A cover is wanted for the back, sides and top of a shop robot's camera tower, from 742 mm above the floor up to its 2,000 mm top, 150 a year, to take shoppers' pushes of about 60 N. With the open shelf-side rim as datum, a 272 mm wide face plate lies 2 mm inside the rim and is screwed to blocks glued inside the side walls, 128 mm from the middle; the body's notch round the tower is 173 mm deep and narrows from 282 to 264 mm, with 42 mm corners. Screw heads inside reach 1,991 mm high, 64 mm from the rim. Both sides need a 100 × 96 mm opening for sensor windows, centred 77 mm from the rim and 1,934 mm high, with a 128 × 118 mm window frame glued on outside round its middle, and the rear side a 22 mm hole for a plug, 76 mm from the rim and 1,350 mm high.

At 150 a year, a shell 1.26 m long doesn't earn an injection mould. It is a trough that opens toward the shelf, which suits thermoforming: one sheet of ABS drawn over one tool, then routed.

The tool must let go, so the sides close in by 3 degrees and the top by 1.5 degrees. Over a depth of 172 mm the width falls from 280 to 262 mm, which follows the body's notch with 1 mm of gap. The back corners take the notch's 42 mm radius, and a large radius also keeps the sheet from thinning there.

The wall is 3 mm on average after forming. About 0.8 m² of surface is drawn from a mouth of 0.35 m², so the sheet must start at about 7 mm. The side walls are straight, so the screw blocks can be glued on anywhere along them. Where the screw heads stand, the inside of the top is at 1,995 mm and clears them by 4 mm.

The lower end stays open. The two sensor openings are routed and the plug's hole is drilled after forming, as their positions matter more than a formed edge could hold. The window frames don't lie flat all round: they reach 141 mm from the rim, and the sides curve away from 130 mm on. A frame's back edge stands 1.4 mm off the cover, and its top edge 0.6 mm at the middle and 1.3 mm toward the back. The 0.2 mm glue line under the flat part adds to that and makes up to 1.6 mm, which a thin glue wouldn't bridge. So the frames are bonded with an elastic glue that fills 2 mm, laid on all round and wiped flush at the edges.

CAD program (CadQuery, mm):

```python
"""Tower cover.

The open rim lies at x = -280 and the back toward +x; y = 0 is the middle, with the robot's rear toward -y; z = 0 is the floor.
"""

import math
import cadquery as cq


def tan(degrees):
    return math.tan(math.radians(degrees))


def sin(degrees):
    return math.sin(math.radians(degrees))


def cos(degrees):
    return math.cos(math.radians(degrees))


WALL = 3  # formed ABS
HEIGHT = 2000
TOWER_X, TOWER_BACK_X, TOWER_W = -280, -108, 280
TOWER_DRAFT, TOWER_TOP_DRAFT = 3, 1.5
TOWER_BACK_R, TOWER_TOP_R = 42, 8
TOWER_SEAM_Z = 742
PLUG_X = -204
PLUG_Z = 1350
PLUG_HOLE = 22
POD_X = -203
POD_Z = 1934
POD_HOLE = (100, 96, 8)  # opening for a sensor window: width, height, corner radius; its frame is bonded with an elastic glue that fills 2 mm


def panel(w, h, r):
    """A rectangle with round corners."""
    return cq.Sketch().rect(w, h).vertices().fillet(r)


def tower_half(x):
    return TOWER_W / 2 - (x - TOWER_X) * tan(TOWER_DRAFT)


def tower_side(end, x, z):
    """A place on the outside of the tower's rear (-1) or front (1) wall: z points out, y up."""
    return cq.Plane((x, end * tower_half(x), z), (-end * cos(TOWER_DRAFT), sin(TOWER_DRAFT), 0), (sin(TOWER_DRAFT), end * cos(TOWER_DRAFT), 0))


def tower_form(inset=0):
    """The upper tower, from its open face to its round back."""

    def section(x, shrink, r):
        half = tower_half(x) - shrink
        foot = TOWER_SEAM_Z - inset
        top = HEIGHT - (x - TOWER_X) * tan(TOWER_TOP_DRAFT) - shrink
        r -= inset
        return (
            cq.Workplane("YZ", origin=(x, 0, 0))
            .moveTo(-half, foot)
            .lineTo(half, foot)
            .lineTo(half, top - r)
            .tangentArcPoint((-r, r), relative=True)
            .lineTo(-half + r, top)
            .tangentArcPoint((-r, -r), relative=True)
            .close()
            .val()
        )

    start, radius = TOWER_BACK_X - TOWER_BACK_R, TOWER_BACK_R - inset
    walls = cq.Solid.makeLoft([section(TOWER_X, inset, TOWER_TOP_R), section(start, inset, TOWER_TOP_R)], True)
    back = cq.Solid.makeLoft([section(start + radius * sin(a), TOWER_BACK_R - radius * cos(a), TOWER_TOP_R + 14 * (1 - cos(a))) for a in range(0, 91, 15)])
    return cq.Workplane(obj=walls).union(cq.Workplane(obj=back))


def plug_hole():
    return cq.Workplane(tower_side(-1, PLUG_X, PLUG_Z)).circle(PLUG_HOLE / 2).extrude(3 * WALL, both=True)


def pod_hole(end):
    plane = cq.Plane((POD_X, end * tower_half(POD_X), POD_Z), (1, 0, 0), (0, end, 0))
    return cq.Workplane(plane).placeSketch(panel(*POD_HOLE)).extrude(3 * WALL, both=True)


cover = tower_form().cut(tower_form(WALL))
for hole in (plug_hole(), pod_hole(-1), pod_hole(1)):
    cover = cover.cut(hole)

result = cover
```
